- Job: the sill along each side of a small utility vehicle's floor. It closes the frame tubes' open ends and hides the edges of floor and mat.
- Neighbours, from the front tube's centre and underside: three 40 x 40 x 3 aluminium tubes end flush at the vehicle's side, centred at 0, 260 and 505 mm. A 3 mm floor and a 3 mm mat lie on them, up to 46 mm.
- From 486 mm rearward a plastic body wall stands 1 mm inboard of the tube ends, with its foot at 44 mm. Cover the start of that joint too.
- The rear tyre begins at 985 mm.
- Load: a rider may step on it anywhere with 900 N.
- Wet grass, mud and stones, all year.
- 4,000 a year, for left and right.

The sill must cover a band from the tubes' undersides to the mat's top and bear a foot. I make it a 6061-T6 angle, 86 x 25 x 3, sawn to 758 mm and welded to the three tube ends. It needs no coating in the wet, and welds to the aluminium tubes.

The 86 mm leg stands against the tube ends. Its top is flush with the mat at 46 mm, and its foot reaches 40 mm below the tubes. There the 25 mm lip turns inward and stiffens the lower edge.

The piece runs from 28 mm ahead of the front tube's centre to 225 mm behind the last one's, past the start of the body wall. The free tail is the worst place for a foot: 900 N x 205 mm over 4,850 mm³ gives 38 MPa, and about 50 MPa once the angle's skew bending is counted, still modest for welded 6061.

The section is constant and has no holes, so the same piece, turned end for end, fits both sides.

The part in FreeCAD (millimetres):

```python
"""Rocker, drawn standing on end: x runs inward from its outer face, y up from the lip's underside, which lies 40 mm below the tubes, and z along its length.
ROCKER_Y holds its two ends as counted from the front axle; the front tube's centre is at 400 there."""

import FreeCAD as App
import Part
from FreeCAD import Vector

ROCKER = (25, 86, 3)
ROCKER_Y = (372, 1130)


def span(pair):
    return pair[1] - pair[0]


def rocker_outline():
    w, h, t = ROCKER
    return [(0, 0), (w, 0), (w, t), (t, t), (t, h), (0, h)]


points = [Vector(x, y, 0) for x, y in rocker_outline()]
profile = Part.Face(Part.makePolygon(points + points[:1]))
result = profile.extrude(Vector(0, 0, span(ROCKER_Y)))
Part.show(result)
```
